The tool hose of a robot starts at a plastic elbow on the arm's left side, and this piece carries that elbow below a cast pad. With the pad's centre as datum, the pad's flat face is 79 mm long and 22 mm high, and the elbow's centre lies 6 mm to the rear and 76 mm below; its flange is 64 mm square with M4 threads on a 52 mm square, its passage is 28 mm wide, and it is turned so that the hose leaves forward and 25° upward. The hose's two M12 plugs lie behind, 28 mm inward of the pad's face, and end 84 mm forward of its centre, 76 and 93 mm below. Hired-out robots get their hoses snagged, so allow for a 200 N tug outward at the elbow, in coolant spray; 1,000 a year.

Pad and elbow flange lie in parallel planes, so a flat plate is enough, with no bend. It hangs from two M6 screws set 56 mm apart along the pad, which keeps it from turning when the hose pulls.

The tug bends the plate at those screws: 200 × 0.076 = 15 N m. The plate is about 111 mm wide there after the holes, so at 4 mm thickness the stress is 15,200 / (111 × 4² / 6) = 51 MPa. Mild steel S235 carries that easily.

The outline backs the whole of the turned flange, so the plastic is not bent over an edge. It also runs on forward past the flange, which the loads do not ask for: there it covers the hose's two plugs, but for the last few millimetres of the lower one. A 28 mm hole matches the elbow's passage, and four M4 holes stand on the same 25° turn. Their screws go in from behind, so the elbow is fitted before the plate goes on the arm.

Everything is laser-cut in one pass, and then painted.

CAD program (CadQuery, mm):

```python
"""Hose plate. x runs forward, y down and z outward; the centre of the pad's face is at (228, 28, 0)."""

import cadquery as cq

CLEARANCE = {3: 3.4, 4: 4.5, 5: 5.5, 6: 6.6, 8: 9, 10: 11, 12: 13.5, 16: 17.5}

HOSE_PLATE_BOLTS = [(y, 28) for y in (200, 256)]
HOSE_PLATE_OUTLINE, HOSE_PLATE_THICK = ((175, 16), (293, 16), (318, 104), (292, 160), (184, 146), (162, 74)), 4
ELBOW_AT = cq.Workplane("XY", origin=(222, 104, HOSE_PLATE_THICK)).transformed(rotate=(0, 0, -25))
ELBOW_HOLE = 28

result = (
    cq.Workplane("XY")
    .polyline(HOSE_PLATE_OUTLINE)
    .close()
    .extrude(HOSE_PLATE_THICK)
    .edges("|Z")
    .fillet(5)
    # Clearance holes
    .faces(">Z")
    .workplane(origin=(0, 0, 0))
    .pushPoints(HOSE_PLATE_BOLTS)
    .hole(CLEARANCE[6])
    .copyWorkplane(ELBOW_AT)
    .pushPoints([(0, 0)])
    .hole(ELBOW_HOLE)
    .copyWorkplane(ELBOW_AT)
    .rarray(52, 52, 2, 2)
    .hole(CLEARANCE[4])
)
```
